Design the hub that joins a bought scooter rim to a driven axle on a 61 kg patrol robot. Distances run outward along the axle from the face of the outer bearing's inner ring.

- Inner ring: 27 mm outside diameter. The hub bears on it; an M12 nut clamps ring, hub and rim together.
- Axle: 17 mm diameter. A 5 mm wide key lies from 3 to 19 mm, with rounded ends and its top 10.5 mm from the axis.
- Lip seal for a 30 mm track, lip at 6.5 mm, pushed over from the bearing side.
- Bearing housing: 55 mm across, ends at 12 mm.
- Rim: back face at 20 mm, with four 17 mm bosses for M5 bolts on a 104 mm circle. Its barrel leaves 150 mm of room.
- Torque 32 N m at peak; wheel load 150 N; side force 105 N at 125 mm radius.
- Outdoors, wet and gritty. 600 a year.

The key decides the material. At 32 N m it presses with 32 / 0.0085 = 3,765 N on about 11 x 2 mm of keyway, or 171 MPa. 7075-T6 yields near 500 MPa, which leaves a factor of almost three; 6061 would leave about 1.6.

The hub is a turned sleeve with a flange. The sleeve is 30 mm across for the seal, with a 2 mm long cone that spreads the lip on entry. The cone ends 2.5 mm from the bearing face, so the lip runs 4 mm further on, on the plain track. Anodising hardens that track against grit.

The nose is 27 mm across, like the inner ring, so it touches nothing that stands still. The flange is 6 mm thick and starts at 14 mm, 2 mm clear of the housing. At 118 mm across it leaves 4 mm of metal outside the 5.5 mm bolt holes. The keyway is broached right through.

CAD program (OpenSCAD, mm):

```openscad
// Wheel hub, about z, which points outward. z counts from the robot's centre plane: the bearing's face is at z = 226.

$fn = 192;
eps = 0.01;

CLEAR_M5 = 5.5;
RIM_BACK = 246;
RIM_BOLTS = 104;
HUB_AT = 226;
B6004 = [20, 42, 12, 27];
SEAL = [30, 47, 7];
WHEEL_HUB_LEAD_IN = 2;

WHEEL_HUB_BORE = 17;
WHEEL_HUB_FLANGE = 118;
WHEEL_HUB_SHOULDER = RIM_BACK - 6;
WHEEL_HUB_KEYWAY = [5, 10.8];  // width, floor from the axis

// A flanged hub whose sleeve runs in a lip seal and bears on an inner ring.
module hub_profile(bore, flange, start, shoulder, end, lead_in) {
    r = SEAL[0] / 2;
    nose = B6004[3] / 2;
    polygon([
        [nose, start],
        [nose, start + 0.5],
        [r - lead_in / 2, start + 0.5],
        [r, start + 0.5 + lead_in],
        [r, shoulder],
        [flange / 2, shoulder],
        [flange / 2, end - 0.5],
        [flange / 2 - 0.5, end],
        [bore / 2 + 0.5, end],
        [bore / 2, end - 0.5],
        [bore / 2, start + 0.5],
        [bore / 2 + 0.5, start]
    ]);
}

module broach(keyway, z) {
    translate([0, -keyway[0] / 2, z[0] - eps])
        cube([keyway[1], keyway[0], z[1] - z[0] + 2 * eps]);
}

module wheel_hub_holes() {
    for (a = [0:90:270])
        rotate([0, 0, a])
            translate([RIM_BOLTS / 2, 0, WHEEL_HUB_SHOULDER - eps])
                cylinder(d = CLEAR_M5, h = RIM_BACK - WHEEL_HUB_SHOULDER + 2 * eps);
}

difference() {
    rotate_extrude()
        hub_profile(WHEEL_HUB_BORE, WHEEL_HUB_FLANGE, HUB_AT, WHEEL_HUB_SHOULDER, RIM_BACK, WHEEL_HUB_LEAD_IN);
    broach(WHEEL_HUB_KEYWAY, [HUB_AT, RIM_BACK]);
    wheel_hub_holes();
}
```
